Please design the right half of a small gearbox that makes a toy stand up. The left half meets it at y 12.15, and its three 2.2 × 6.5 tapping screws reach 5 mm in at (48.5, 27.7), (24, 27.7) and (13, 53.8). The nearest crank is at y −2.5, and a rod passes at y 1.7, its eye near the output at y 2.8. With the toy down, the rod's middle runs from (39.3, 43.7) to (−11.5, 72.3), and it needs a rest until its far end is pinned. Positions are (x, z), forward from the toy's rear axle and up from the floor; y runs left from the toy's middle.

- Output sector: at (41.5, 37), journal 8.4, teeth from y 4.8 to 9.4. It swings 95° and must stop there; a hand puts 0.45 N m on it, about 45 N at 10 mm radius.
- Steel pins, 2 × 18, held still: (33.1, 51.5), with a gear from y 4.8 that widens to 18.7 at y 10.2, and (14.3, 44.2), with a gear 11.7 across from y 10.9.
- Clutch shaft: turning, 2 mm end at (24.3, 44.2), from y 6.2; its pinion starts at y 9.6.
- Motor: axis along x at y 12.15, z 36.3. The can is 20.1 high, 15.1 wide and 25 long, its front at x 7.7; bosses 6.15 and 10. Terminals face right.
- The cradle's floor is at z 24.1. Its ribs stand beside the box, from y 1.65 to 2.95 and up to z 28, with a 4.1 gap at x 17.

200,000 a year, greased, indoors.

The motor is the bulkiest thing inside, so it sets the depth. Half of its 15.1, a little play and a 1.5 wall put the outer face at y 3. The half is an ABS tray, injection moulded, with every bore and post along y, so the mould opens straight.

Two posts of 4.4 stop the sector. The sector's flank leans 27° from the radius, so 45 N across the radius presses a post with 45 / cos 27° = 51 N. Acting 2.6 above the floor, it bends the post with 133 N mm / 8.4 mm³ = 16 MPa, well within ABS, and a rib ties it to the wall behind.

The fixed pins sit in blind sockets, which shut them in once the box is closed. The clutch shaft turns in a post with 0.12 of play, and the sector in a plain 8.6 bore. Half-round seats hold the motor by both bosses, and a window lets its terminals out.

Three bosses take the screws from the other half. A key below drops into the cradle's gap, and a small peg outside holds the nearby rod up during assembly.

The part in build123d (millimetres):

```python
"""Gearbox case."""

import functools
import math
from build123d import *

WALL = 1.5
DRAFT = 1.0
PLAY = 0.2                     # on the diameter of a moulded plain bearing
PIN = 2.0
LEAD_IN = 0.3
SCREW_HEAD = 4.2
PILOT, CLEAR, BOSS = 1.8, 2.5, 4.4
HIP = (41.5, 37)
HIP_SWING = 95
TAIL_ROD_REST = (15.6, 53.3)
FINE, COARSE = 0.5, 0.8                    # modules
SHIFT = 0.3
PINION, WORM_WHEEL, CLUTCH_WHEEL, LIFT_WHEEL, SECTOR = 10, 22, 30, 36, 32
SECTOR_TEETH, SECTOR_FIRST = 12, 103       # teeth that are moulded, and the angle of the first
WORM_PITCH_D = 5
LIFT_WAY, CLUTCH_WAY = 120, 220            # direction to each gear pin from the one before it
GEARBOX_Y = (3.0, 21.3)
GEARBOX_MIDDLE = sum(GEARBOX_Y) / 2
GEAR_FACE, COMPOUND = 2.5, 7.4
LIFT_WHEEL_Y, CLUTCH_Y, DOG_Y = 10.2, 9.6, 15.6
SECTOR_JOURNAL, SECTOR_HUB, SECTOR_FLANK = 8.4, 5.3, 40      # the flanks run back so many degrees to the hub's radius
HIP_STOP = 4.4                             # posts that the sector's flanks meet
GEARBOX = [(-18.9, 24.2, 2), (55, 24.2, 2), (57.2, 33, 6), (57.2, 45, 6), (42, 63, 6), (27.5, 63, 5), (21, 57.3, 3), (9.5, 57.3, 3),
           (6, 47.9), (-18.9, 47.9, 2)]
GEARBOX_SCREWS = [(48.5, 27.7), (24, 27.7), (13, 53.8)]
GEARBOX_KEY = (17, 4, 28)                  # x, width and top of the keys that drop between the chassis's ribs
CLUTCH_HUB = (5.6, 3.6)
CLUTCH_SPRING = dict(wire=0.5, outer=4.6, active_coils=3, free_length=6.3, fitted_length=4)
CLUTCH_COLLAR, CLUTCH_SHAFT_Y = (5.4, 0.9), (6.2, 25.9)
COLLAR_Y = DOG_Y + CLUTCH_HUB[1] + CLUTCH_SPRING["fitted_length"]
MOTOR_LENGTH = 25
MOTOR_BOSS = (6.15, 10)
MOTOR_PLAY = 0.12
FLOOR = 7.5
SWITCH = (-4.5, 17)
SWITCH_CASE = (6.7, 12.7, 6.4)


def place(way, u, v, h):
    """A point from its two coordinates across an axis and its height along it."""
    return Vector({"x": (h, u, v), "y": (u, h, v), "z": (u, v, h)}[way])


def polar(centre, radius, angle):
    return centre[0] + radius * math.cos(math.radians(angle)), centre[1] + radius * math.sin(math.radians(angle))


def bearing(a, b):
    return math.degrees(math.atan2(b[1] - a[1], b[0] - a[0]))


def rect(u0, u1, v0, v1, r=0):
    return [(u0, v0, r), (u1, v0, r), (u1, v1, r), (u0, v1, r)]


def inset(corners, by):
    """The outline with every side moved inward; by is one size, or one for each side."""
    n = len(corners)
    by = by if isinstance(by, list) else [by] * n
    turn = math.copysign(1, sum(corners[k - 1][0] * p[1] - p[0] * corners[k - 1][1] for k, p in enumerate(corners)))
    out = []
    for k, p in enumerate(corners):
        a = (Vector(*p[:2]) - Vector(*corners[k - 1][:2])).normalized()
        b = (Vector(*corners[(k + 1) % n][:2]) - Vector(*p[:2])).normalized()
        cross = a.X * b.Y - a.Y * b.X
        mitre = Vector(-a.Y - b.Y, a.X + b.X) * ((by[k - 1] + by[k]) / 2 / (1 + a.dot(b)))
        shift = (b * by[k - 1] - a * by[k]) / cross if abs(cross) > 0.6 else mitre
        q = Vector(*p[:2]) + shift * turn
        r = max(p[2] - by[k] * math.copysign(1, cross * turn), 0.4) if len(p) > 2 and p[2] else 0
        out.append((q.X, q.Y, r))
    return out


def outline(corners, way="z", h=0):
    """A face from corners (u, v) or (u, v, radius)."""
    points, runs = [place(way, p[0], p[1], h) for p in corners], []
    for k, p in enumerate(points):
        r = corners[k][2] if len(corners[k]) > 2 else 0
        a, b = (points[k - 1] - p).normalized(), (points[(k + 1) % len(points)] - p).normalized()
        half = math.radians(a.get_angle(b)) / 2
        runs.append((p + a * (r / math.tan(half)), p + (a + b).normalized() * (r / math.sin(half) - r),
                     p + b * (r / math.tan(half))) if r else (p, p))
    edges = []
    for k, run in enumerate(runs):
        if (run[0] - runs[k - 1][-1]).length > 1e-6:
            edges.append(Edge.make_line(runs[k - 1][-1], run[0]))
        if len(run) == 3:
            edges.append(Edge.make_three_point_arc(*run))
    return Face(Wire(edges))


def pad(corners, way, start, end, draft=DRAFT):
    """An outline extruded along an axis from start to end; it narrows toward the end by the draft."""
    along = place(way, 0, 0, end - start)
    solid = Solid.extrude(outline(corners, way, start), along)
    sides = [f for f in solid.faces() if abs(f.normal_at().dot(along.normalized())) < 0.5]
    return solid.draft(sides, Plane(place(way, 0, 0, start), z_dir=along), draft) if draft else solid


def post(at, way, start, end, d, draft=0.6):
    """A round boss, pin or hole of diameter d at its start, which narrows toward its end."""
    plane, length = Plane(place(way, *at, start), z_dir=place(way, 0, 0, end - start)), abs(end - start)
    if not draft:
        return Solid.make_cylinder(d / 2, length, plane)
    return Solid.make_cone(d / 2, d / 2 - length * math.tan(math.radians(draft)), length, plane)


def block(x0, x1, y0, y1, z0, z1):
    return Solid.make_box(abs(x1 - x0), abs(y1 - y0), abs(z1 - z0), Plane((min(x0, x1), min(y0, y1), min(z0, z1))))


def strip(a, b, width):
    """A slot outline with round ends from a to b."""
    way, r = bearing(a, b), width / 2
    return [(*polar(p, r * math.sqrt(2), way + turn), r) for p, turn in ((a, 135), (a, 225), (b, -45), (b, 45))]


def turned(profile, way="z", at=(0, 0)):
    """A profile of (radius, height) revolved about an axis."""
    wire = Wire.make_polygon([place(way, at[0] + r, at[1], h) for r, h in profile])
    return Solid.revolve(Face(wire), 360, Axis(place(way, *at, 0), place(way, 0, 0, 1)))


def boss(at, way, root, face, d=BOSS):
    """A screw boss from its root to its face."""
    return post(at, way, face, root, d, -0.6)


def pilot(at, way, face, depth):
    """The cored hole for a tapping screw; the depth's sign is its way."""
    return post(at, way, face - math.copysign(0.01, depth), face + depth, PILOT, 0.55)


def cut(*shapes):
    add(list(shapes), mode=Mode.SUBTRACT, clean=False)


def join(*shapes):
    add(list(shapes), clean=False)


def mouthed(at, way, start, end, d, both_ends=False):
    """A round hole with a lead-in at its start, or at both ends."""
    r, s = d / 2, math.copysign(LEAD_IN, end - start)
    far = [(r, end - s), (r + LEAD_IN, end)] if both_ends else [(r, end)]
    return turned([(0, start), (r + LEAD_IN, start), (r, start + s), *far, (0, end)], way, at)


def gear_pins():
    """The pins of the lift gear, the clutch and the worm wheel, and the worm's middle."""
    lift = polar(HIP, COARSE * (PINION + SECTOR) / 2, LIFT_WAY)
    clutch = polar(lift, FINE * (PINION + LIFT_WHEEL) / 2, CLUTCH_WAY)
    wheel = polar(clutch, FINE * (PINION + CLUTCH_WHEEL) / 2, 180)
    return lift, clutch, wheel, polar(wheel, FINE * (WORM_WHEEL / 2 - SHIFT) + WORM_PITCH_D / 2, -90)


LIFT_PIN, CLUTCH_PIN, WORM_WHEEL_PIN, WORM_AT = gear_pins()
LIFT_MOTOR_X = WORM_AT[0] - 6.6            # its front face


def motor_seat(x0, x1, d):
    return post((GEARBOX_MIDDLE, WORM_AT[1]), "x", x0, x1, d + MOTOR_PLAY, 0)


def hip_stops():
    """Where two posts stand, so that the sector's flanks meet them at both ends of the swing."""
    root, last = COARSE * (SECTOR / 2 - 1.25 - SHIFT), SECTOR_FIRST + (SECTOR_TEETH - 1) * 360 / SECTOR
    places = []
    for tooth, way in ((SECTOR_FIRST - HIP_SWING, -1), (last, 1)):
        inner, outer = polar(HIP, SECTOR_HUB, tooth + way * SECTOR_FLANK), polar(HIP, root, tooth + way * 3)
        along = bearing(outer, inner)
        places.append(polar(polar(outer, 1.7, along), HIP_STOP / 2 + 0.02, along - way * 90))
    return places


def gearbox_half(outside, way):
    """One half of the lift's gearbox; way points from its outer face to the seam."""
    floor = outside + way * WALL
    with BuildPart() as half:
        add(pad(GEARBOX, "y", GEARBOX_MIDDLE, outside, 0.6))
        cut(pad(inset(GEARBOX, WALL - 0.1), "y", GEARBOX_MIDDLE, floor, 0.6))
        join(pad(rect(LIFT_MOTOR_X + 0.1, LIFT_MOTOR_X + 1.4, 25, WORM_AT[1] + 4.3), "y", floor - way, GEARBOX_MIDDLE, 0.5))
        join(*[boss(at, "y", floor - way, GEARBOX_MIDDLE, 4.8) for at in GEARBOX_SCREWS])
        thrust = GEARBOX_MIDDLE - GEAR_FACE / 2 + (-0.15 if way > 0 else COMPOUND + 0.15)
        join(post(WORM_WHEEL_PIN, "y", floor - way, thrust, 4.4 if way > 0 else 3.8),
             *[post(at, "y", floor - way, floor + 0.15 * way, d, 0) for at, d in ((LIFT_PIN, 5), (HIP, 2 * SECTOR_HUB))])
        cut(motor_seat(LIFT_MOTOR_X - 1, LIFT_MOTOR_X + 3, MOTOR_BOSS[0]), motor_seat(-21, -15, MOTOR_BOSS[1]))
        # blind sockets shut the two pins in
        for at in (LIFT_PIN, WORM_WHEEL_PIN):
            join(post(at, "y", floor - way, outside - way, 4.6, 10))
            cut(post(at, "y", outside, floor + way * 12, PIN + 0.04, 0))
        x, key, top = GEARBOX_KEY
        join(pad([(x - key / 2 + 0.6, 24.6), (x + key / 2 - 0.6, 24.6), (x + key / 2, 25.4), (x + key / 2, top), (x - key / 2, top),
                  (x - key / 2, 25.4)], "y", outside + 0.5 * way, outside - 1.3 * way, 0))
        cut(post(HIP, "y", 0, 25, SECTOR_JOURNAL + PLAY, 0))
        if way > 0:
            cut(*[pilot(at, "y", GEARBOX_MIDDLE, -7) for at in GEARBOX_SCREWS])
            # the hip's stops, each tied to the wall behind it
            for at, angle in zip(hip_stops(), (-35, -60)):
                brace = pad(strip(at, polar(at, 5, angle), 1.8), "y", floor - 1, LIFT_WHEEL_Y - 1, 0.55) & pad(inset(GEARBOX, 0.7), "y", 0, 25, 0)
                join(post(at, "y", floor - 1, LIFT_WHEEL_Y - 0.8, HIP_STOP + 0.04, 0.55), brace)
            join(post(CLUTCH_PIN, "y", floor - 1, CLUTCH_Y - 0.15, 4.8), post(TAIL_ROD_REST, "y", outside + 0.5, 0, 2.4))
            cut(mouthed(CLUTCH_PIN, "y", CLUTCH_Y - 0.15, CLUTCH_SHAFT_Y[0] - 0.4, PIN + 0.12))
            # window for the motor's terminals
            cut(block(LIFT_MOTOR_X - MOTOR_LENGTH, LIFT_MOTOR_X - MOTOR_LENGTH + 5, 0, floor + 0.1, WORM_AT[1] - 4.8, WORM_AT[1] + 4.8))
        else:
            join(*[boss(at, "y", floor + 1, GEARBOX_MIDDLE, 6.6) & pad(inset(GEARBOX, 0.5), "y", 0, 25, 0) for at in GEARBOX_SCREWS])
            cut(*[post(at, "y", GEARBOX_MIDDLE + WALL, 25, SCREW_HEAD + 0.3, -0.6) for at in GEARBOX_SCREWS],
                *[post(at, "y", 0, 25, CLEAR, 0) for at in GEARBOX_SCREWS])
            # dome over the clutch's spring, and the foot that holds the power switch down
            seat = COLLAR_Y + CLUTCH_COLLAR[1] + 0.15
            join(post(CLUTCH_PIN, "y", outside - 0.5, seat + 1.3, 9.4, 2), post(CLUTCH_PIN, "y", seat + 1, CLUTCH_SHAFT_Y[1] + 1.2, 4.8, 5))
            cut(post(CLUTCH_PIN, "y", floor - 0.5, seat, 6.8, 2), mouthed(CLUTCH_PIN, "y", seat, CLUTCH_SHAFT_Y[1] + 0.25, PIN + 0.12))
            x = SWITCH[0] - SWITCH_CASE[0] / 2
            join(pad(rect(x + 0.5, x + 2.1, FLOOR + WALL + SWITCH_CASE[2] + 0.05, 25.2), "y", GEARBOX_MIDDLE, outside - 0.3, 0.55))
    return half.part


@functools.cache
def make_gearbox_case():
    return gearbox_half(GEARBOX_Y[0], 1)


result = make_gearbox_case()
```
